A standard servo stands across a 39 mm wide frame, and a bracket on each flank carries one end of it. The datum is the centre of the frame's top face. The servo's lugs rest 28 mm up; its case is 40 × 20 mm and its holes are 48 × 10 mm apart. The frame has two M3 threads in each flank, 12 mm apart and 4.5 mm below the top. The servo's lead leaves one end of the case 6 mm up, right behind a bracket. Its plug, 8 × 2.8 mm and up to 15 mm long, must get out toward the front or rear. The steering pulls sideways with 64 N, 15 mm above the lugs. The tyres need all space beyond 35 mm from the centre. Eighty are needed a year, one design for both sides.

The lead makes the shape. The bracket is milled from 6061-T6 bar as a 20 mm long section: a foot against the flank and a post 7.1 mm wide up to the lugs. The post starts 20.4 mm from the centre, so the case has 0.4 mm of room at each end.

A slot 4.2 × 9 mm runs through the bracket lengthwise and passes the plug. A 16 × 9 mm window in the inner face opens into it, so the plug can go in behind the servo and turn. Both brackets have slot and window, so one part fits either side.

At the window, two 2 × 5.2 mm columns and a 1.7 mm outer wall remain. Even if the columns alone took half the steering pull, 32 N at 26.5 mm would give about 47 MPa, which 6061-T6 bears.

The foot ends 31.5 mm out, with the M3 heads sunk by 2 mm. The lugs are held by M2.5 threads 6.4 mm deep.

The model, in build123d:

```python
"""Servo bracket. The origin lies 14 mm above the centre of the frame's top face."""

from build123d import *

FRAME_HALF = 19.5
BACKBONE_TOP = -14
KNUCKLE_TOP = 20.5
PLAY = 0.1
EYE_T = 3
TIE_Z = KNUCKLE_TOP + PLAY + EYE_T / 2
CLAMP_TOP = 5.4
DRAG_Z = TIE_Z + CLAMP_TOP + PLAY + EYE_T / 2
SERVO_W = 20
SERVO_HOLES = (48, 10)
SERVO_LEAD_Z = -22
HORN_TOP = 13.5
REAR_SEAT = DRAG_Z - EYE_T / 2 - PLAY - HORN_TOP
BRACKET_X, BRACKET_POST_X, BRACKET_Z, BRACKET_SCREW = 31.5, (20.4, 27.5), (-22, -2), (6, -18.5)
BRACKET_SLOT_X, BRACKET_SLOT_H, BRACKET_SLOT_R = (25.6, 29.8), 9, 1.6
PLUG_WINDOW, PLUG_WINDOW_R = 16, 2.1                 # room behind the servo for its plug to turn into the bracket's slot
PITCH = {2: 0.4, 2.5: 0.45, 3: 0.5}
CLEAR = {2: 2.2, 2.5: 2.7, 3: 3.2}
SINK = 3.1
XP, YP, ZP = Vector(1, 0, 0), Vector(0, 1, 0), Vector(0, 0, 1)
SIDES, CUT, UPRIGHT = (1, -1), Mode.SUBTRACT, (Align.CENTER, Align.CENTER, Align.MIN)


def both(half):
    return -half, half


def outline(*corners):
    """A polygon of (u, v) corners; a third number rounds that corner."""
    with BuildSketch() as sketch:
        Polygon(*[c[:2] for c in corners], align=None)
        for u, v, radius in (c for c in corners if len(c) > 2):
            fillet(sketch.vertices().sort_by_distance((u, v, 0))[0], radius)
    return sketch.sketch


def rounded_box(u, v, radius):
    return outline((u[0], v[0], radius), (u[1], v[0], radius), (u[1], v[1], radius), (u[0], v[1], radius))


def prism(sketch, axis, span, mode=Mode.ADD):
    """Extrudes a (y, z) sketch along x, an (x, z) sketch along y or an (x, y) sketch along z."""
    plane, way = {"x": (Plane.YZ, XP), "y": (Plane.XZ, YP), "z": (Plane.XY, ZP)}[axis]
    extrude(sketch.moved(Location(way * min(span)) * plane.location), max(span) - min(span), dir=way, mode=mode)


def post(at, way, d, length, mode=Mode.ADD):
    with Locations(Plane(at, z_dir=way)):
        Cylinder(d / 2, length, align=UPRIGHT, mode=mode)


def hole(at, way, d, depth, lead=0):
    post(at, way, d, depth, CUT)
    if lead:
        with Locations(Plane(at, z_dir=way)):
            Cone(d / 2 + lead, d / 2, lead, align=UPRIGHT, mode=CUT)


def tapped(at, way, m, depth, blind=True):
    hole(at, way, m, depth)
    if blind:
        hole(at, way, m - PITCH[m], depth + 2 * PITCH[m])


def counterbored(at, way, depth, sink=SINK):
    hole(at, way, CLEAR[3], depth)
    hole(at, way, 6, sink)


PLUG_WINDOW_END = sum(BRACKET_SLOT_X) / 2

(x0, x1), (z0, z1), lead = BRACKET_POST_X, BRACKET_Z, REAR_SEAT + SERVO_LEAD_Z
shape = outline((FRAME_HALF, z0), (BRACKET_X, z0), (BRACKET_X, z1), (x1, z1), (x1, REAR_SEAT), (x0, REAR_SEAT),
                (x0, BACKBONE_TOP), (FRAME_HALF, BACKBONE_TOP))
way = (lead - BRACKET_SLOT_H / 2, lead + BRACKET_SLOT_H / 2)
with BuildPart() as part:
    prism(shape, "y", both(SERVO_W / 2))
    prism(rounded_box(BRACKET_SLOT_X, way, BRACKET_SLOT_R), "y", both(SERVO_W / 2), CUT)
    prism(rounded_box(both(PLUG_WINDOW / 2), way, PLUG_WINDOW_R), "x", (x0, PLUG_WINDOW_END), CUT)
    for s in SIDES:
        counterbored((BRACKET_X, s * BRACKET_SCREW[0], BRACKET_SCREW[1]), -XP, BRACKET_X - FRAME_HALF, 2)
        tapped((SERVO_HOLES[0] / 2, s * SERVO_HOLES[1] / 2, REAR_SEAT), -ZP, 2.5, 6.4)

result = part.part
```
